This link of a hanging six-axis arm carries the shoulder joint and its drive. Datum: the swing axis at the swing plate's face; x front, y left, z away from the plate, all with the arm drawn upright and the plate below.

- Plate: spigot 183.9 mm, 2 high; eight M4 on 198 mm at ±20°, ±60°, ±100°, ±140°; 12 mm stop pin at x 99, 10 mm deep.
- Shoulder axis: along y at z 111.
- Drive flange: 107 mm outside, as is the gear on it; 84 mm spigot, face at y −40; ten M5 on 96 mm, 4 mm dowel at the top. The 60 mm square motor reaches y 78.
- Bearing 100 × 125 × 13: inner ring at y 55 to 68.
- The arm's beams turn at y ±55, by ±110° from upright. A box joins them, up to 90 mm wide and from 85 mm off the shoulder axis; a 12 mm stop plate on the right beam, at y −55 to −43, meets the buffers.
- Two buffers, M4, at x ±49.7, y −48, z 50.7, leaning 35.5° outward; 15 kN peak.
- Cable bracket: M3 at x 41, y 68, z 106 and 116.
- Sign plates: M3 at x ±12, y ±106, z 7.
- Gauge for the shoulder's zero: 3 mm hole at x −63, y 49, z 111, 3 mm deep.
- Harness passes from plate to left end.
- 400 N m tilt; dry; 3,000 a year.

A motor and a harness must pass through a part that also takes 400 N m, so the housing is a hollow shell: a dish on the plate, a neck, and a barrel across the top. The neck is 126 × 84 mm outside with walls from 5 mm; 400,000 N mm / 60,000 mm³ = 7 MPa. The stop asks more: 15 kN at 75 mm from the shoulder axis bend the neck with about 1,130 N m, and 1,130,000 / 60,000 = 19 MPa. That is still little for cast A356-T6, which yields at over 150 MPa.

The barrel ends at y ±53, which keeps 2 mm from the turning beams. Its left end steps down to the bearing's seat. That spigot is cored to 91 mm, so the motor passes and 4.5 mm of metal stays under the ring. A web under the right end has two shoulders square to the buffers, so the stop's force goes straight into the neck.

The inside is wider than its openings. A sand core in a gravity die can form it, and at 3,000 a year the die pays. Seats get 2 mm of stock, and chills lie on the heavy places.

CAD program (build123d, mm):

```python
"""Swing housing. Here z counts from the arm's foot: the swing plate's face, the brief's datum, is at z 179."""

import math
from collections import namedtuple
from functools import cache
from build123d import *

SHOULDER_Z = 290
ARM_LENGTH = 270
ROLL_Z = 70
DRAFT = 1.5
SLOPE = math.tan(math.radians(DRAFT))
STOCK = 2  # on cast faces that are machined
SEAT_LEAD = 0.3
SQUEEZE = 0.02
PITCH = {2.5: 0.45, 3: 0.5, 4: 0.7, 5: 0.8, 6: 1, 8: 1.25, 10: 1.5}
PEDESTAL_TOP = 124
SWING_R = 108
SWING_Z1 = 179
SWING_PILOT = 184
DISH_RIM_Z, DISH_TOP_Z = 194, 211
DISH = [(176, 118, 15, 15), (DISH_RIM_Z, 98, 9, 10), (204, 85, -1, 7), (DISH_TOP_Z, 68, -3, 2), (215, 38, 0, 0)]  # height, radius, lobes at front and rear, lobes at the sides
NECK_FLARE = [(204, 13), (209, 5.5), (215, 1.7), (221, 0.3), (226, 0)]
SHOULDER_R, SHOULDER_Y, NECK_Y, SWING_WALL = 63, 53, 42, 5.5
ARM_IN = 55
ROLL_SEAT_X = 85
CHEEK_FLOOR = 41
NOSE_X = 41
Gear = namedtuple("Gear", "size ratio outside flange body length bolts pilot pilot_h flex teeth_h cup output proud output_bolts hub shaft_end dowel output_dowels")
GEAR25 = Gear(25, 120, 107, 11, 86, 40, (96, 10, 5), 78, 2, 60, 9, 25, 64, 3, (50, 8, 5), 26, 20, (4, 16, [0]), (6, 16, [0, 135]))
GEAR14 = Gear(14, 100, 64, 7, 48, 22, (56, 8, 3), 50, 1.5, 35, 5, 12.5, 36, 2, (27, 8, 3), 26, 11, (3, 8, [0]), (3, 8, [0]))
Adapter = namedtuple("Adapter", "outside disc spigot length")
ADAPTER25, ADAPTER14 = Adapter(107, 6, 84, 10), Adapter(80, 6, 66, 9)
Bearing = namedtuple("Bearing", "bore outside width")
BEARING2 = Bearing(100, 125, 13)
BEARING_SHOULDER = 2.5
GEAR2_Y, GEAR3_Y = -46, -73  # back faces of the gears
BUFFER_D, BUFFER_H, BUFFER_STUD = 12, 8, 6
STOP_R = 99
STOP_PIN = (12, 32)
STOP_PIN_SEAT = 10
STOP_HEEL = (29.5, 63)
STOP_SLANT = 15
STOP_ANGLE, BUFFER2_Y, STOP_WEB_Z = 110.5, -48, 218
GAUGE_PIN = 3
X, Y, Z = (1, 0, 0), (0, 1, 0), (0, 0, 1)
BACK, RIGHT, DOWN = (-1, 0, 0), (0, -1, 0), (0, 0, -1)
CUT, KEEP = Mode.SUBTRACT, Mode.INTERSECT


def frame(origin, x_dir, z_dir):
    return Plane(origin, x_dir, z_dir).location


GEAR_AT = [frame((0, 0, PEDESTAL_TOP + ADAPTER25.disc), BACK, Z), frame((0, GEAR2_Y, SHOULDER_Z), Z, RIGHT), frame((0, GEAR3_Y, ARM_LENGTH), X, Y),
           frame((ROLL_SEAT_X + ADAPTER14.disc, 0, ROLL_Z), Z, X), frame((0, CHEEK_FLOOR + GEAR14.flange, 0), Z, RIGHT), frame((NOSE_X, 0, 0), DOWN, X)]
Bore = namedtuple("Bore", "at way d depth fit", defaults=(False,))
Holes = namedtuple("Holes", "at way d depth pitch reamed blind sink rise", defaults=(0, False, False, None, 0))


def tapped(at, way, size, depth, blind=True, pitch=None, sink=None, rise=0):
    return Holes(at, way, size, depth, pitch or PITCH[size], blind=blind, sink=sink, rise=rise)


def reamed(at, way, size, depth, blind=True):
    return Holes(at, way, size, depth, reamed=True, blind=blind)


def spot(place, point=(0, 0, 0)):
    return tuple((place * Pos(*point)).position)


def way(place, direction):
    return tuple(Vector(spot(place, direction)) - place.position)


def circle(bolts, z, place=Pos(), angles=None):
    """The points of a bolt circle, at a height in a frame."""
    return [spot(place * Rot(0, 0, a), (bolts[0] / 2, 0, z)) for a in angles or [360 * (k + 0.5) / bolts[1] for k in range(bolts[1])]]


def dowel_holes(bolts, dowels, z, way, depth, place=Pos(), blind=True):
    return reamed(circle(bolts, z, place, dowels[2]), way, dowels[0], depth, blind)


def ring_dowel(gear, *where, **words):
    return dowel_holes(gear.bolts, gear.dowel, *where, **words)


def gauge_hole(at, way):
    """One of a pair across a joint, which take the two pins of a gauge only at the axis's zero"""
    return Holes([at], way, GAUGE_PIN, GAUGE_PIN, blind=True)


def buffer_holes(seats):
    return {f"buffer {n}": tapped([spot(seat)], way(seat, DOWN), 4, BUFFER_STUD + 1.2) for n, seat in enumerate(seats, 1)}


SWING_BOLTS = (198, 8, 4)
SWING_ANGLES = range(-140, 141, 40)  # none at the rear, where the base has a box for its cables below the plate
SPIGOT2_Y = ARM_IN + BEARING2.width
BRIDGE_SCREWS = [(41, z) for z in (5, -5)]
MARK_Y, MARK_Z, MARK_PITCH = 106, 186, 24
STOP_END = Pos(STOP_HEEL[0], 0, STOP_HEEL[1]) * Rot(0, STOP_SLANT - 90, 0)  # z points into the stop plate's end, and x outward along it
BUFFERS2 = [Pos(0, BUFFER2_Y, SHOULDER_Z) * Rot(0, 0, turn) * Rot(0, STOP_ANGLE, 0) * STOP_END * Pos(BUFFER_D / 2 + 1, 0, -BUFFER_H) for turn in (0, 180)]
SWING_HOUSING_BORES = {"room": Bore((0, -SHOULDER_Y, SHOULDER_Z), Y, GEAR25.outside + 1.5, SHOULDER_Y + GEAR2_Y + ADAPTER25.disc),
                       "drive 2": Bore((0, GEAR2_Y + ADAPTER25.disc, SHOULDER_Z), Y, ADAPTER25.spigot, 18, True),
                       "plate": Bore((0, 0, SWING_Z1), Z, SWING_PILOT, 3, True)}
SWING_HOUSING_HOLES = {
    "drive 2": tapped(circle(GEAR25.bolts, -ADAPTER25.disc, GEAR_AT[1]), Y, 5, 10),
    "dowel": ring_dowel(GEAR25, -ADAPTER25.disc, Y, 6, GEAR_AT[1]),
    "stop pin": reamed([(STOP_R, 0, SWING_Z1)], Z, STOP_PIN[0], STOP_PIN_SEAT + 0.5),
    "gauge": gauge_hole((-SHOULDER_R, SHOULDER_Y - 4, SHOULDER_Z), X),
    "rim": tapped(circle(SWING_BOLTS, SWING_Z1, angles=SWING_ANGLES), Z, 4, 9.7),
    **buffer_holes(BUFFERS2),
    "bridge": tapped([(x, SPIGOT2_Y, SHOULDER_Z + z) for x, z in BRIDGE_SCREWS], RIGHT, 3, 8),
    "right mark": tapped([(s * MARK_PITCH / 2, -MARK_Y, MARK_Z) for s in (1, -1)], Y, 3, 6),
    "left mark": tapped([(s * MARK_PITCH / 2, MARK_Y, MARK_Z) for s in (1, -1)], RIGHT, 3, 6),
}


def level(z):
    return Plane.XY.offset(z)


def side(y):
    """Sketch coordinates x and z."""
    return Plane.XZ.offset(-y)


def outline(plane, corners):
    """A polygon; a corner's third number rounds it."""
    area = sum(a[0] * b[1] - b[0] * a[1] for a, b in zip(corners, corners[1:] + corners[:1]))
    with BuildSketch(plane) as sketch:
        Polygon(*[c[:2] for c in (corners if area > 0 else corners[::-1])], align=None)
        for u, v, radius in (c for c in corners if len(c) > 2):
            fillet(sketch.vertices().sort_by_distance((u, v, 0))[0], radius)
    return sketch.sketch


def panel(plane, u0, u1, v0, v1, radius=0):
    with BuildSketch(plane) as sketch:
        with Locations(((u0 + u1) / 2, (v0 + v1) / 2)):
            RectangleRounded(u1 - u0, v1 - v0, radius) if radius else Rectangle(u1 - u0, v1 - v0)
    return sketch.sketch


def mirrored(half):
    """Corners on the side of +u, and their mirror images."""
    return half + [(-c[0], *c[1:]) for c in half[::-1] if c[0]]


def turned(axis, profile, at=(0, 0, 0), mode=Mode.ADD):
    """Revolves corners (radius, height) about an axis through a point."""
    radial = Vector(BACK if abs(axis[2]) > 0.5 else DOWN)
    revolve(outline(Plane(at, radial, radial.cross(Vector(axis))), profile), Axis(at, axis), mode=mode)


def drum(axis, radius, start, end, at=(0, 0, 0), mode=Mode.ADD, draft=False):
    """A cylinder; with draft it narrows toward its end."""
    turned(axis, [(0, start), (radius, start), (radius - draft * SLOPE * abs(end - start), end), (0, end)], at, mode)


def block(x0, x1, y0, y1, z0, z1, mode=Mode.ADD):
    with Locations(((x0 + x1) / 2, (y0 + y1) / 2, (z0 + z1) / 2)):
        Box(abs(x1 - x0), abs(y1 - y0), abs(z1 - z0), mode=mode)


def bored(*bores):
    """Round seats; those that fit have a lead-in."""
    for bore in bores:
        r, lead = bore.d / 2, SEAT_LEAD
        mouth = [(r + lead, -STOCK), (r + lead, 0), (r, lead)] if bore.fit else [(r, -STOCK)]
        turned(bore.way, [(0, -STOCK), *mouth, (r, bore.depth), (0, bore.depth)], bore.at, CUT)


def core_depth(holes):
    """How deep the drill goes, at its full diameter, ahead of a tap or reamer."""
    return holes.depth + (2 * holes.pitch if holes.pitch else holes.reamed)


def core_size(holes):
    return round(holes.d - (holes.pitch or 0.2 * holes.reamed) + 0.01, 1)


def drilled(*patterns):
    for holes in patterns:
        r = holes.d / 2
        mouth = [(0, -holes.rise), (holes.sink[0] / 2, -holes.rise), (holes.sink[0] / 2, holes.sink[1]), (r, holes.sink[1])] if holes.sink else [(0, -holes.rise), (r, -holes.rise)]
        core, deep = core_size(holes) / 2, core_depth(holes)
        tip = [(core, holes.depth), (core, deep), (0, deep + 0.6 * core)] if holes.blind else [(0, holes.depth)]
        with BuildPart(mode=Mode.PRIVATE) as hole:
            turned(Z, [*mouth, (r, holes.depth), *tip])
        add([Plane(point, z_dir=holes.way).location * hole.part for point in holes.at], mode=CUT)


def dish_section(z, radius, *lobes):
    """A round with four soft lobes; the arm's box dips toward those at front and rear."""
    swell = [1, 1, 1, 0.9, 0.5, 0.1, 0, 0, 0]
    with BuildSketch(level(z)) as sketch:
        with BuildLine():
            Spline([Vector(radius + lobes[round(k / 18) % 2] * s, 0).rotate(Axis.Z, 5 * k) for k, s in enumerate((swell + [0] + swell[:0:-1]) * 4)], periodic=True)
        make_face()
    return sketch.sketch


def neck_section(z, grow):
    y = NECK_Y + grow
    return outline(level(z), mirrored([(0, -y), *[(SHOULDER_R + grow, s * (y - SHOULDER_R * SLOPE), 8 + grow) for s in (-1, 1)], (0, y)]))


def stop_web():
    """Under the barrel's right end; its two shoulders carry the buffers of axis 2."""
    (x0, _, z0), (x1, _, z1) = [spot(BUFFERS2[0], (u, 0, 0)) for u in (BUFFER_D / 2 + 2, -1.5 * BUFFER_D)]
    return outline(side(-SHOULDER_Y - STOCK), mirrored([(0, STOP_WEB_Z), (x0, STOP_WEB_Z + x0 * SLOPE, 3), (x0, z0, 2), (x1, z1)]))


@cache
def swing_skin():
    with BuildPart() as skin:
        loft([dish_section(*row) for row in DISH])
        drum(Z, SWING_R, SWING_Z1 - STOCK, SHOULDER_Z, mode=KEEP)
        loft([neck_section(z, grow) for z, grow in NECK_FLARE])
        extrude(neck_section(*NECK_FLARE[-1]), SHOULDER_Z - NECK_FLARE[-1][0])
        end, tip = SHOULDER_Y + STOCK, ARM_IN + BEARING2.width + STOCK
        turned(Y, [(0, -end), (SHOULDER_R, -end), (SHOULDER_R, end), (BEARING2.bore / 2 + 3, end + 2), (BEARING2.bore / 2 + STOCK, tip), (0, tip)], (0, 0, SHOULDER_Z))
        extrude(stop_web(), NECK_Y - end - 3)
    return skin.part


@cache
def swing_room():
    r, seat, bore = SHOULDER_R - SWING_WALL, GEAR2_Y + ADAPTER25.disc, ADAPTER25.spigot / 2 - STOCK
    with BuildPart() as room:
        turned(Y, [(0, -60), (52, -60), (52, seat - STOCK), (bore, seat - STOCK), (bore, seat + 15), (r, seat + 15, 4), (r, SHOULDER_Y - 6, 4), (45.5, SHOULDER_Y - 6, 3), (45.5, 75), (0, 75)], (0, 0, SHOULDER_Z))
        extrude(panel(side(47), 35, 60, SHOULDER_Z - 10, SHOULDER_Z + 10, 3), -30, mode=CUT)  # lug for the cable bridge
        turned(Z, [(0, SWING_Z1 - 5), (90, SWING_Z1 - 5), (90, 192, 4), (72, DISH_TOP_Z - 7, 10), (0, DISH_TOP_Z + 2)])
        extrude(panel(level(DISH_RIM_Z), -r, r, -33, NECK_Y - 6.5, 4), 76)
        extrude(panel(level(DISH_RIM_Z), -r + 0.5, r - 0.5, seat + 20, NECK_Y - 7, 4), SHOULDER_Z - DISH_RIM_Z)
        turned(Y, [(bore, seat), (56, seat), (56, seat + 15), (bore, seat + 15)], (0, 0, SHOULDER_Z), CUT)  # ring for the gear's screws
    return room.part


@cache
def swing_housing_casting():
    with BuildPart() as casting:
        add(swing_skin())
        add(swing_room(), mode=CUT)
    return casting.part


def spigot(bearing, shoulder, reach, at=(0, 0, 0)):
    """Cuts a barrel's left end down to a bearing's seat."""
    r, tip = (bearing.bore + SQUEEZE) / 2, ARM_IN + bearing.width
    turned(Y, [(0, tip), (r - SEAT_LEAD, tip), (r, tip - SEAT_LEAD), (r, ARM_IN), (r + BEARING_SHOULDER, ARM_IN), (r + BEARING_SHOULDER, shoulder), (reach, shoulder), (reach, tip + 5), (0, tip + 5)], at, CUT)


with BuildPart() as housing:
    add(swing_housing_casting())
    block(-120, 120, -MARK_Y, MARK_Y, SWING_Z1, 400, KEEP)
    block(-SHOULDER_R - 2, SHOULDER_R + 2, -60, -SHOULDER_Y, STOP_WEB_Z - 1, 400, CUT)
    spigot(BEARING2, SHOULDER_Y, SHOULDER_R + 2, (0, 0, SHOULDER_Z))
    bored(*SWING_HOUSING_BORES.values())
    drilled(*SWING_HOUSING_HOLES.values())

result = housing.part
```
